The last reducer in a robot's wrist gets its drive round a right-angle corner. You're designing the bevel gear on the reducer's side, with its stub shaft.

Distances are from the crossing point of the two axes. The mate has 20 teeth of module 2.5 with a 10 mm face, 1:1 at 90°. The reducer's input sleeve begins at 32. It has a Ø20 bore, 31 deep, with a 6 mm keyway all along, then an 8 mm web through which an M6 screw comes from the far side. The sleeve runs on two bearings of its own, the first right at its mouth. A shim ring, 20 × 28 and nominally 0.5 thick, goes before the sleeve to set the play of the teeth. The gear sits in a Ø64 opening.

Peak torque is 47 N m, at 1,900 rpm in grease. We can't grind flanks. 300 a year, please.

The sleeve's own bearings can carry the gear, so it needs only a short stub and no bearing seat. The head has 20 straight teeth, 10 long, and is 53.5 over the tips, 5 mm clear of the opening all round.

Behind the teeth a Ø30 collar ends at 31.5 and bears on the shim. A thinner or thicker ring moves the gear along its axis and sets the play. That matters because the flanks are only polished after hardening; each tooth is also cut 0.15 mm thin.

The Ø20 stub reaches to 62, 1 mm short of the web, so the M6 thread in its end pulls the collar tight before the stub can bottom. A 6 × 25 keyseat takes the torque. The key sees 4,700 N on 19 × 2.5 mm, which is 99 MPa.

Gear and stub are turned in one piece from 16MnCr5, the teeth are milled, and the fits are ground after case-hardening. A grinding wheel can't cut a sharp corner, though: where the stub meets the collar it would leave a radius, which would keep the shim from lying flat on the collar. So the stub has a relief groove beside the collar, 2 mm wide and 0.3 mm deep, in which the wheel runs out. It ends 1 mm before the keyseat.

The model, in CadQuery:

```python
"""Flange mitre."""

import math
import cadquery as cq


def polar(r, degrees):
    return r * math.cos(math.radians(degrees)), r * math.sin(math.radians(degrees))


KEY_WIDTH, KEY_DEPTH = 6, 3.5  # DIN 6885: width, depth in the shaft
SHIM = 0.5  # DIN 988; thinner or thicker rings set the backlash of the mitre gears
DRILL_POINT = 0.3  # height of a 118 degree point, in diameters


def ring(count, start=0.0):
    return [start + 360 * k / count for k in range(count)]


def revolved(points):
    """A solid about z from (diameter, z) corners."""
    return cq.Workplane("XZ").polyline([(d / 2, z) for d, z in points]).close().revolve(360, (0, 0, 0), (0, 1, 0))


MODULE, COUNT = 2.5, 20
PITCH_DIAMETER = MODULE * COUNT
PRESSURE_ANGLE, GEAR_THINNING = math.radians(20), 0.06  # in modules
THINNED = round(GEAR_THINNING * MODULE, 2)  # what is taken off each tooth
MITRE_FACE = 10  # tooth length
MITRE_HEIGHTS, MITRE_ROOT = (1.3, 0.9, 0.5, 0.1, -0.3, -0.6, -0.8, -0.95), -1.18  # points of a flank and the root, in modules above the pitch cone
BASE_CONE = math.asin(math.sqrt(0.5) * math.cos(PRESSURE_ANGLE))


def mitre_spot(height):
    """(radius, z) of a point on a mitre gear's back cone, so many modules above the pitch cone. The apex is the origin."""
    rise = height * MODULE * math.sqrt(0.5)
    return PITCH_DIAMETER / 2 + rise, PITCH_DIAMETER / 2 - rise


def spherical_involute(cone):
    """How far round the axis a flank has come from the base cone."""
    cone = max(cone, BASE_CONE)
    return math.acos(math.cos(cone) / math.cos(BASE_CONE)) / math.sin(BASE_CONE) - math.acos(math.tan(BASE_CONE) / math.tan(cone))


def mitre_flank():
    """Points of the +y flank of the gap on +x, from the tip to the root, at the back cone: straight lines from the apex run through them."""
    points = []
    for height in (*MITRE_HEIGHTS, MITRE_ROOT):
        r, z = mitre_spot(height)
        angle = math.pi / (2 * COUNT) + THINNED / PITCH_DIAMETER + spherical_involute(math.atan2(r, z)) - spherical_involute(math.pi / 4)
        points.append(cq.Vector(*polar(r, math.degrees(angle) * (0.4 if height == MITRE_ROOT else 1)), z))
    return points


def mitre_gaps():
    """The gaps of a mitre gear; a gap lies on +x."""
    far, ends = PITCH_DIAMETER * math.sqrt(0.5), []
    for distance in (far - MITRE_FACE - 0.9, far + 0.3):
        left, right = (
            [cq.Vector(p.x, side * p.y, p.z) * (distance / ((p.x + p.z) * math.sqrt(0.5))) for p in mitre_flank()]
            for side in (1, -1)
        )
        root = [left[-2], left[-1], right[-1], right[-2]]
        ends.append(cq.Wire.assembleEdges([
            cq.Edge.makeSpline(left[:-1]),
            *(cq.Edge.makeLine(a, b) for a, b in zip(root, root[1:])),
            cq.Edge.makeSpline(right[-2::-1]),
            cq.Edge.makeLine(right[0], left[0]),
        ]))
    gap = cq.Solid.makeLoft(ends, True)
    return cq.Workplane("XY").newObject([gap.rotate(cq.Vector(0, 0, 0), cq.Vector(0, 0, 1), angle) for angle in ring(COUNT)])


INPUT_SHAFT, INPUT_DEPTH = 20, 30  # the bore of the reducer's sleeve, and how far the stub goes into it
RELIEF = 2, 0.3  # width and depth of the groove beside the collar, where the grinding wheel runs out
HAND_FRONT = 146
TRANSFER_PITCH = 2 * 27
CROSS_X = 2 * TRANSFER_PITCH  # where the two gears' axes cross, from the wrist's centre
FLANGE_SLEEVE_X = HAND_FRONT - 6 - CROSS_X

collar = FLANGE_SLEEVE_X - SHIM
end = FLANGE_SLEEVE_X + INPUT_DEPTH

# A mitre gear whose shaft is drawn into a reducer's sleeve by a screw, against a shim.
blank = revolved([
    # the hollow inside the toe
    (0, 19.7), (31.51, 19.7), (37.59, 16.66),
    # tip cone and back cone
    (38.39, 16.66), (53.54, 23.23), (45.05, 27.47),
    # collar
    (30, 27.47), (30, collar - 0.5), (29, collar),
    # relief groove and shaft
    (INPUT_SHAFT - 2 * RELIEF[1], collar), (INPUT_SHAFT - 2 * RELIEF[1], collar + RELIEF[0]),
    (INPUT_SHAFT, collar + RELIEF[0]), (INPUT_SHAFT, end - 0.5), (INPUT_SHAFT - 1, end), (0, end),
])

# A parallel key on the +x side of the shaft
keyseat = (
    cq.Workplane("YZ", origin=(INPUT_SHAFT / 2 - KEY_DEPTH, 0, FLANGE_SLEEVE_X + INPUT_DEPTH / 2))
    .slot2D(25.1, KEY_WIDTH, 90)
    .extrude(10)
)

# M6, 14 deep, with its pilot
d, pitch, depth = 6, 1, 14
core, pilot = d - pitch, depth + 3 * pitch
tapped = revolved([
    (0, end + 1), (d, end + 1), (d, end - depth), (core, end - depth),
    (core, end - pilot), (0, end - pilot - DRILL_POINT * core),
])

result = blank.cut(mitre_gaps(), clean=False).cut(keyseat).cut(tapped, clean=False)
```
